A pneumatic valve block rides on the outside of a wine press drum, in a box that turns with it at 1 rpm. The box needs a cover. Heights count from the shell at the box's middle.

- Box base: a floor 500 mm long and 166 mm wide, with an upright plate 76 mm high at each end.
- Two posts with M6 threads stand halfway along, 60 mm to each side of the middle. Their tops are at 78.5 mm.
- The valve block reaches 67 mm.
- The shell curves away to both sides with a radius of 1,005 mm.
- A cylinder lies alongside, 99 mm from the box's middle. Fixed guards pass 160 mm above the shell.
- The box is hosed daily and hangs upside down once a turn. Water that gets in must get out.
- The cover comes off for service.
- Quantity: 20 a year.

The base already has end plates, so the cover needs only a top and two skirts. That is one laser-cut blank with two bends, open at the ends and without a welded corner. It is 1.5 mm stainless 304, which stands the wash without paint.

It is 500 mm long and 170 mm wide. The 167 mm between the skirts leaves 0.5 mm on each side of the base. The top rests on the posts, 11.5 mm above the valve block, and two M6 screws through 6.6 mm holes hold it.

The skirts are 81 mm high and reach just past the floor's edge. The shell has fallen away by 3.6 mm there, which leaves a slit of about 2.6 mm for water. When the box hangs upside down, water runs out through the 2.5 mm gap between the top and each end plate.

CAD program (CadQuery, mm):

```python
"""Valve box cover. z = 0 on its top face, 80 above the shell; DRUM_R and BOX_TOP count from the drum's axis."""

import cadquery as cq

DRUM_R = 1000  # inside
WALL = 5
BOX_L = 500
BOX_W = 170
BOX_TOP = 1085
BOX_POST_Y = 60
SHELL_R = DRUM_R + WALL
SIDES = (-1, 1)  # to each side of the box's middle
SHEET = 1.5
BEND_R = 1.5  # inside radius on the brake
DEPTH = BOX_TOP - (SHELL_R - 1)

inside = (
    cq.Workplane("XY", origin=(0, 0, -DEPTH))
    .box(BOX_L, BOX_W - 2 * SHEET, DEPTH - SHEET, centered=(True, True, False))
    .edges("|X and >Z")
    .fillet(BEND_R)
)

result = (
    cq.Workplane("XY", origin=(0, 0, -DEPTH))
    .box(BOX_L, BOX_W, DEPTH, centered=(True, True, False))
    .edges("|X and >Z")
    .fillet(BEND_R + SHEET)
    .cut(inside)
    .faces(">Z")
    .workplane(origin=(0, 0, 0))
    .pushPoints([(0, side * BOX_POST_Y) for side in SIDES])
    .hole(6.6)
)
```
